The side cover of an indoor robot is a 3 mm formed ABS panel, curved both ways. This part joins its foot to the steel base. Origin: the robot's centre, on the base's top face; x outward, y fore and aft.

- Panel: inner face about 238 mm out at mid-length and 234 mm at y = ±101; it leans outward going up. It spans y = ±113 and weighs 0.4 kg. No screw may show outside.
- Base: 5 mm thick, with 6.5 mm holes at x = 192, y = ±101. M4 screws with a 9.4 mm flange go in from below, and the panel must come off for service.
- A wheel cover's flange lies on the base. It reaches x = 228.5 between y = ±90.5, and x = 181 beyond, with a 3.5 mm radius in the inner corner of each step.
- Below the base's top face, the panel's inside is taken by foam tape.
- Formed panels vary, so the joint must allow 1 mm of error in place.
- 300 a year.

The back has to follow a doubly curved panel, and printing needs no mould for that, so I print it in PA12 powder. A wall 4 mm thick, 222 long and 26 high lies along the panel with 0.2 mm left for adhesive; nothing shows outside.

The screw holes lie some 40 mm inboard of the panel. Two pads, 18 wide and 13 high, reach in to them and end at x = 183, which leaves 2 mm to the wheel cover's flange at their ends and 1.5 mm at their sides. Square corners would clear the flange's rounded inner corners by only 1 mm, which the panel's error can use up, so the pads' upright corners at x = 183 are rounded by 3 mm; the least gap is then 1.5 mm. Each has a 5 mm seat, 10 deep, for a heat-set M4 insert, because the panel comes off for service and threads in nylon would wear.

An M4 screw in a 6.5 mm hole can shift by 1.25 mm, which covers the panel's error. The part is bonded in a jig with the base's hole pattern, so that the error falls in the adhesive and the holes.

The model, in build123d:

```python
"""Side rail, for the side at +x. z = 0 is the ground under the robot, and the base's top face lies at z = 93."""

import math
from functools import cache
from build123d import *

ADD, CUT, KEEP = Mode.ADD, Mode.SUBTRACT, Mode.INTERSECT
UP = (0, 0, 1)
PROFILE = [(39, 170), (47, 198), (59, 220), (77, 235), (112, 246), (167, 253.5), (270, 258.5), (400, 260), (520, 257),
           (580, 251.5), (623, 245), (640, 238), (660, 221), (675, 189), (685, 135), (690, 68), (691, 0)]
ZONES = {"foot": (0, 6, 16), "flank": (1, 11, 18), "waist": (4, 12, 20), "brow": (8, 12, 15), "crown": (10, 16, 16)}  # first and last row, step of the loft
FULLNESS, LONGER = 3.2, 10
WALL = 3
BOND = 0.2
LINING = WALL + BOND
BASE_Z = 88
BASE_T = 5
FLOOR = BASE_Z + BASE_T
SIDE_RAIL = [(192, -101), (192, 101)]


def brick(x0, x1, y0, y1, z0, z1):
    return Solid.make_box(x1 - x0, y1 - y0, z1 - z0, Plane((x0, y0, z0)))


def rod(d, start, way, length, mode=ADD):
    add(Solid.make_cylinder(d / 2, length, Plane(start, z_dir=way)), mode=mode)


@cache
def meridian():
    """The body's side line, carried on over the crown so that it is level there."""
    return Edge.make_spline([(half, z, 0) for z, half in PROFILE] + [(-half, z, 0) for z, half in PROFILE[-2:-5:-1]])


def ring(half, z, inset, count=40):
    """The body's plan at one height, set in along its normal."""
    a, b, points = half, half + LONGER * min(1, half / 238) ** 4, []
    for k in range(count):
        c, s = math.sin(2 * math.pi * k / count), math.cos(2 * math.pi * k / count)
        r = (abs(c) ** FULLNESS + abs(s) ** FULLNESS) ** (-1 / FULLNESS)
        normal = Vector(math.copysign(abs(c) ** (FULLNESS - 1), c) / a, math.copysign(abs(s) ** (FULLNESS - 1), s) / b).normalized()
        points.append(Vector(a * r * c, b * r * s, z) - normal * inset)
    return Wire([Edge.make_spline(points, periodic=True, parameters=list(range(count + 1)))])


@cache
def skin(zone, depth=0):
    """All that lies deeper than depth under the body's outer surface, in one zone of its height."""
    line, (first, last, step), rings = meridian(), ZONES[zone], []
    start, end = (line.param_at_point((half, z, 0)) for z, half in (PROFILE[first], PROFILE[last]))
    count = round((end - start) * line.length / step)
    for u in (start + (end - start) * k / count for k in range(count + 1)):
        point, way = line @ u, line % u
        if point.X > 1:
            rings.append(ring(point.X, point.Y + depth * way.X, depth * way.Y))
    return Solid.make_loft(rings)


def layer(zone, outer, inner, region):
    """What a region holds of the layer between two depths."""
    with BuildPart() as part:
        add(region)
        add(skin(zone, outer), mode=KEEP)
        add(skin(zone, inner), mode=CUT)
    return part.part


def backing(zone, depth, region):
    """What a region holds of all that lies under a depth."""
    with BuildPart() as part:
        add(region)
        add(skin(zone, depth), mode=KEEP)
    return part.part


def insert_holes(spots, z, way):
    """Seats of M4 heat-set inserts."""
    for x, y in spots:
        rod(5, (x, y, z), way, 10, CUT)


x = SIDE_RAIL[0][0]
with BuildPart() as part:
    add(layer("foot", LINING, LINING + 4, brick(200, 290, -111, 111, FLOOR, FLOOR + 26)))
    for _, y in SIDE_RAIL:
        add(backing("foot", LINING + 2, brick(x - 9, 290, y - 9, y + 9, FLOOR, FLOOR + 13)))
    # The pads' inboard corners pass the rounded inner corners of the wheel cover's flange
    fillet(part.edges().filter_by(Axis.Z).group_by(Axis.X)[0], 3)
    insert_holes(SIDE_RAIL, FLOOR, UP)

result = part.part
```
